- Carries a sliding door in a hotel robot; two under each of two doors, 8,000 a year.
- It turns on a fixed shoulder screw, 5 mm across and 8 mm long, with a 9 mm head. Datum: the washer's face at the other end of that shoulder.
- It rolls on a track's floor 15 mm below the screw's axis. The track is a curved groove, about 14 mm wide and bent to a radius of 199 mm; its middle lies 5.5 mm from the datum.
- Load: half of a 0.6 kg door, and now and then 50 N from a hand pressing down.
- About 0.2 m at a time, a few dozen times a day.
- It must run quietly beside hotel rooms and never be oiled.

Quiet running without oil on a steel pin points to acetal, and 8,000 a year pays for a small mould.

The floor's distance fixes the diameter at 30 mm. The disc is only 3 mm thick, and its tread 2.5 mm wide: on a curved path a wide wheel scrubs at its edges, and the load is small. One edge of the rim is chamfered by 0.5 mm.

A thin disc alone would wobble on its pin, so a hub runs along nearly the whole shoulder: 7.8 mm of the 8, with a 5.2 mm bore. The hub also places the disc 4.9 to 7.9 mm from the washer, which straddles the groove's middle and clears both of its walls. The other face is flat, so the mould parts there.

The model, in build123d:

```python
"""Door wheel. Its flat face, toward the screw's head, lies on z = 0; z runs toward the washer, whose face is at z = 7.9."""

from build123d import *

DOOR_WHEEL = (30, 3)
WHEEL_PIN = (5, 8)


def turned(profile):
    """A solid turned about z from points of radius and height."""
    with BuildPart() as piece:
        with BuildSketch(Plane.XZ):
            Polygon(*profile, align=None)
        revolve(axis=Axis.Z)
    return piece.part


(d, wide), bore, long = DOOR_WHEEL, WHEEL_PIN[0] / 2 + 0.1, WHEEL_PIN[1] - 0.2

result = turned([(bore, 0), (d / 2, 0), (d / 2, wide - 0.5), (d / 2 - 0.5, wide), (bore + 2.6, wide), (bore + 2, wide + 0.6), (bore + 1.9, long), (bore, long)])
```
